A closed, air-cooled induction motor of 6 kW at 18,000 rpm needs the stationary part that carries its two-pole, 300 Hz field and holds its three-phase winding, 44 turns a phase, whose coils are pushed in from the bore. It lies in an aluminium housing that nears 100 °C, in a bore of 90 mm JS6 and 140 mm length with a 0.65 mm step at its rear end, and surrounds a rotor 49.4 mm in diameter and 140 mm long at an air gap of 0.3 mm. It must pass 3.18 N·m to the housing, even after an overload has loosened its seat; for that, a 4 mm spring pin can come through the housing's underside, 41 mm behind the part's front face, and reach 3.5 mm in. The need is 3,000 a year.

At 300 Hz the iron must be thin sheet: eddy loss grows with thickness squared, so 0.5 mm sheet would double that of 0.35 mm. The sheets are stamped from M270-35A, stacked to 140 mm and welded. Bore and back are then ground true to each other, because the air gap is only 0.3 mm.

Twenty-four slots give each phase four slots per pole. Each has about 54 mm² for 44 × 2 × 3 / 24 = 11 conductors, which enter through a 2 mm mouth. The teeth are parallel, 2.6 mm wide. With two poles, each side of the yoke carries half a pole's flux, so the yoke is 9 mm deep; its flux density is then about 1.1 times the teeth's.

The back is 90.14 mm, a 0.14 mm shrink fit. The aluminium outgrows it by 0.001 mm per kelvin, which leaves about 0.06 mm at 100 °C. Beyond a rise of 140 K the fit is gone, and the pin in its 3.5 mm deep hole holds the torque.

The model, in CadQuery:

```python
"""Stator core. Z runs rearward from its front face, and +Y points down, to the housing's underside.

CORE_Y and DOWEL_Y are measured rearward from the housing's front face.
"""

from math import cos, radians, tan
import cadquery as cq

STATOR_BORE = 90
DOWEL_Y, DOWEL_DEEP = 83, 3.5  # a spring pin from the underside into the stator's yoke
DOWEL_D = 4
CORE_Y = 42
CORE_L = 140
STATOR_ID = 50
STATOR_OD = STATOR_BORE + 0.14  # the loosest pair still grips with the housing at 125 C
SLOTS, SLOT_IN, SLOT_OUT, SLOT_MOUTH, SLOT_R, TOOTH = 24, 26, 36, 2, 1.5, 2.6


def slope(angle):
    return tan(radians(angle))


def drilled(d, depth):
    """A blind hole with the drill's point, drilled along -Y into the yoke."""
    return (
        cq.Workplane("XY", origin=(0, STATOR_OD / 2, DOWEL_Y - CORE_Y))
        .polyline([(0, 0), (d / 2, 0), (d / 2, -depth), (0, -depth - d / 2 / slope(59))])
        .close()
        .revolve(360, (0, 0), (0, 1))
    )


def slot_half_width(x):
    return x * slope(180 / SLOTS) - TOOTH / 2 / cos(radians(180 / SLOTS))


def stator_slot():
    """The room between two parallel-sided teeth."""
    flank = [(x, slot_half_width(x)) for x in (SLOT_IN, SLOT_OUT)]
    return (
        cq.Workplane("XY")
        .polyline([(x, -y) for x, y in flank] + flank[::-1])
        .close()
        .extrude(CORE_L)
        .edges("|Z and >X")
        .fillet(SLOT_R)
    )


def stator_stack():
    slot = stator_slot().val()
    slots = (
        cq.Workplane("XY")
        .polarArray(0, 0, 360, SLOTS)
        .eachpoint(lambda loc: slot.moved(loc))
    )
    return (
        cq.Workplane("XY")
        .circle(STATOR_OD / 2)
        .circle(STATOR_ID / 2)
        .extrude(CORE_L)
        .cut(slots)
        .polarArray(STATOR_ID / 2, 0, 360, SLOTS)
        .rect(2 * SLOT_MOUTH, SLOT_MOUTH)
        .cutBlind(CORE_L)
    )


result = stator_stack().cut(drilled(DOWEL_D, DOWEL_DEEP))
```
